This part hides the foot plate of a humanoid robot and gives the foot its shape. It carries no weight, but it gets knocked. Datum: the ankle centre.

- The rubber sole's upper face lies 65 mm below the datum. Its heel is a 37 mm radius about a point 20 mm behind; its toe a 44 mm radius about a point 145 mm ahead.
- An 8 mm metal plate lies on the sole, 5 mm smaller all round. Screws can come up through it at 24 mm each side, 20 mm behind and 100 mm ahead. Their heads are sunk into it from below and clamp 2.5 mm of metal.
- A post 44 mm wide rises from the plate, its front face 44 mm ahead. Its base is 14 mm high and reaches 64 mm ahead. At the height of the datum the post is 54 mm wide, and the cover has to go on over it from above.
- The ankle body above is 79 mm wide, reaches 37 mm below the datum, and tilts 20° to each side against the foot.
- Painted finish, no visible screws. No moulds.
- 100 a year, the same for left and right.

With no load to carry and no mould allowed, I print the cover in PA12 with a 2 mm wall, then sand and paint it.

It is a lofted half shell, 255 mm long and 94 mm wide, so it stands a little outside the sole all round. It is highest just ahead of the ankle, where it has to clear the base of the post. From there it falls toward heel and toe. The lower edge stops 0.3 mm above the sole, so the cover never carries the robot.

The post and the tilting ankle body need an opening. It is 60 mm wide at the front, starts 1 mm ahead of the post and narrows toward the back.

Four bosses of 7.5 mm diameter hang from the roof down to the plate. Tapping screws come up into them from below, so none shows. The shape is symmetrical about its middle and fits both feet.

The part in build123d (millimetres):

```python
"""Foot cover."""

import math
from collections import namedtuple
from functools import cache
from itertools import accumulate
from build123d import *

ANKLE_HEIGHT = 68
WALL = 2.5
SEAM = 0.3
TAPPING, TAPPING_L, TAPPING_PILOT = 2.9, 9.5, 2.3  # the screw for printed bosses


def polar(radius, degrees):
    return radius * math.cos(math.radians(degrees)), radius * math.sin(math.radians(degrees))


WAYS = {"+x": Vector(1, 0, 0), "-x": Vector(-1, 0, 0), "+y": Vector(0, 1, 0), "-y": Vector(0, -1, 0), "+z": Vector(0, 0, 1), "-z": Vector(0, 0, -1)}


def facing(at, z, x=None):
    return Plane(Vector(at), x_dir=WAYS[x or ("+y" if z[1] == "x" else "+x")], z_dir=WAYS[z]).location


FOOT_ROWS = ((-62, -10, 10, -12, 12, 3), (-55, -26, 26, -18, 18, 3.2), (-30, -41, 41, -22, 22, 3.6), (15, -44, 44, -27, 27, 3.2), (48, -45, 45, -36, 36, 2.6),
             (90, -46, 46, -28, 28, 2.6), (140, -47, 47, -19, 19, 3), (170, -39, 39, -16, 16, 3.2), (187, -24, 24, -14, 14, 3.2), (193, -9, 9, -10, 10, 3))
CUT = Mode.SUBTRACT
FAR = 400


def disc(d, u=0, v=0):
    with BuildSketch() as sketch:
        with Locations((u, v)):
            Circle(d / 2)
    return sketch.sketch


def outline(*corners):
    """A polygon through (u, v), or (u, v, radius) where the corner is round."""
    with BuildSketch() as sketch:
        with BuildLine():
            Polyline(*[c[:2] for c in corners], close=True)
        make_face()
        for u, v, radius in (c for c in corners if len(c) == 3 and c[2]):
            fillet(sketch.vertices().sort_by_distance((u, v, 0))[0], radius)
    return sketch.sketch


def both(*half):
    """The corners of an outline that is symmetric about u = 0."""
    return [*half, *[(-c[0], *c[1:]) for c in reversed(half)]]


def prism(axis, start, end, sketch):
    """A sketch in (y, z), (x, z) or (x, y), drawn out along x, y or z."""
    plane = {"x": Plane.YZ.offset(start), "y": Plane.XZ.offset(-start), "z": Plane.XY.offset(start)}[axis]
    return Solid.extrude(plane * sketch.face(), WAYS["+" + axis] * (end - start))


def slab(axis, start, end, *sketches, mode=Mode.ADD):
    for sketch in sketches:
        add(prism(axis, start, end, sketch), mode=mode)


def peg(place, d, z0, z1):
    return place * Solid.make_cylinder(d / 2, z1 - z0, Plane.XY.offset(z0))


Screw = namedtuple("Screw", "place d length grip sunk")


def screws(points, out, d, length, grip, sunk=0):
    return [Screw(facing(p, out), d, length, grip, sunk) for p in points]


def smooth(rows, count):
    """Rows at even steps, on curves that pass through the given ones without overshoot."""
    steps = [math.hypot(b[0] - a[0], max(abs(v - u) for u, v in zip(a[1:5], b[1:5]))) for a, b in zip(rows, rows[1:])]
    rates = [[(v - u) / h for u, v in zip(a, b)] for a, b, h in zip(rows, rows[1:], steps)]
    slopes = [rates[0], *([2 * p * q / (p + q) if p * q > 0 else 0 for p, q in zip(a, b)] for a, b in zip(rates, rates[1:])), rates[-1]]
    starts, out = [0, *accumulate(steps)], []
    for i in range(count):
        s = i * starts[-1] / (count - 1)
        k = max(j for j in range(len(steps)) if starts[j] <= s)
        h = steps[k]
        t = (s - starts[k]) / h
        out.append([(1 + 2 * t) * (1 - t) ** 2 * a + t * (1 - t) ** 2 * h * p + t * t * (3 - 2 * t) * b + t * t * (t - 1) * h * q
                    for a, b, p, q in zip(rows[k], rows[k + 1], slopes[k], slopes[k + 1])])
    return out


def oval(z, x0, x1, y0, y1, fullness):
    """A section: fullness 2 is an ellipse, 4 nearly a rectangle."""
    points = []
    for k in range(24):
        c, s = polar(1, 15 * (k + 4))
        r = (abs(c) ** fullness + abs(s) ** fullness) ** (-1 / fullness)
        points.append(Vector((x0 + x1 + (x1 - x0) * r * c) / 2, (y0 + y1 + (y1 - y0) * r * s) / 2, z))
    return Wire([Edge.make_spline(points, periodic=True, parameters=list(range(25)))])


@cache
def skin(rows, depth=0, closed=(False, False)):
    """The solid through rows (z, x0, x1, y0, y1, fullness), or what lies deeper than depth under its surface."""
    rows = smooth(rows, 2 * len(rows) + 2)
    sections = []
    for k, row in enumerate(rows):
        before, after = rows[max(k - 1, 0)], rows[min(k + 1, len(rows) - 1)]
        leans = [math.atan2((after[i] - before[i]) * (-1) ** i, after[0] - before[0]) for i in range(1, 5)]
        rise = depth * math.sin(sum(leans) / 4)
        if k in (0, len(rows) - 1):
            rise = (1 if k == 0 else -1) * (depth if closed[k > 0] else -depth / 4)
        sides = [row[i] - (-1) ** i * (depth - rise * math.sin(a)) / math.cos(a) for i, a in enumerate(leans, 1)]
        sections.append(oval(row[0] + rise, *sides, row[5]))
    return Solid.make_loft(sections)


SOLE_T = 3
FOOT_PLATE_T = 8
SOLE_Z = SOLE_T - ANKLE_HEIGHT
FOOT_TOP = SOLE_Z + FOOT_PLATE_T
FOOT_COVER_SCREWS = screws([(x, y, FOOT_TOP - WALL) for x in (-24, 24) for y in (-100, 20)], "-z", TAPPING, TAPPING_L, WALL)
SHUT = (True, True)

lying = Pos(0, 0, SOLE_Z - 1) * Rot(90, 0, 0)
with BuildPart() as cover:
    add(lying * skin(FOOT_ROWS, 0, SHUT))
    add(lying * skin(FOOT_ROWS, 2, SHUT), mode=CUT)
    slab("z", -FAR, SOLE_Z + SEAM, disc(2 * FAR), mode=CUT)
    add(lying * skin(FOOT_ROWS, 1, SHUT) & Compound([peg(s.place, 7.5, -60, -s.grip) for s in FOOT_COVER_SCREWS]))
    add([peg(s.place, TAPPING_PILOT, -s.length - 1, -s.grip) for s in FOOT_COVER_SCREWS], mode=CUT)
    slab("z", SOLE_Z, 0, outline(*both((30, -45), (30, -26, 10), (16, 16, 10))), mode=CUT)  # post and ankle body stand in it

result = cover.part
```
